The lower half of a candy machine's right door carries a coloured name sign. Design its front layer, to which a candy figure and the raised name are glued. A thick backing will be cut to your outline.

Datum: the middle of the round area behind the figure, 167 mm from the door's left edge and 337 mm above its foot.

- The figure just fits in a circle of 232 mm about the datum.
- The name spans 88 to 540 mm to the right, and from 64 below to 46 above.
- The door ends 596 mm to the right. Other signs begin about 190 mm above.
- Both must lie wholly on the layer, which should read as one shape.
- Indoors, wiped with damp cloths, within reach of children.
- 200 a year.

The figure asks for a disc and the name for a bar, so the outline joins the two. The disc is 236 mm across and leaves a rim of 2 mm at the figure's furthest point.

The bar is 150 mm high and ends 558 mm to the right. That leaves 18 mm beyond the name, 11 below it and 29 above. Its end corners have a radius of 48 mm, which still clears the name's last letter and leaves no sharp corner for children. The whole sign stops 38 mm short of the door's edge.

It is cut by laser from 3 mm coloured acrylic. The colour goes right through, so wiping can't wear it off, and the cut edge needs no finish. The backing gives the stiffness, so a thicker sheet would add only weight.

CAD program (CadQuery, mm):

```python
"""Plaque face."""

import cadquery as cq

ACRYLIC = 3

t = ACRYLIC

disc = cq.Workplane("XY").circle(236 / 2).extrude(t)

panel = (
    cq.Workplane("XY")
    .box(558, 150, t, centered=(False, True, False))
    .edges("|Z and >X")
    .fillet(48)
)

result = disc.union(panel)
```
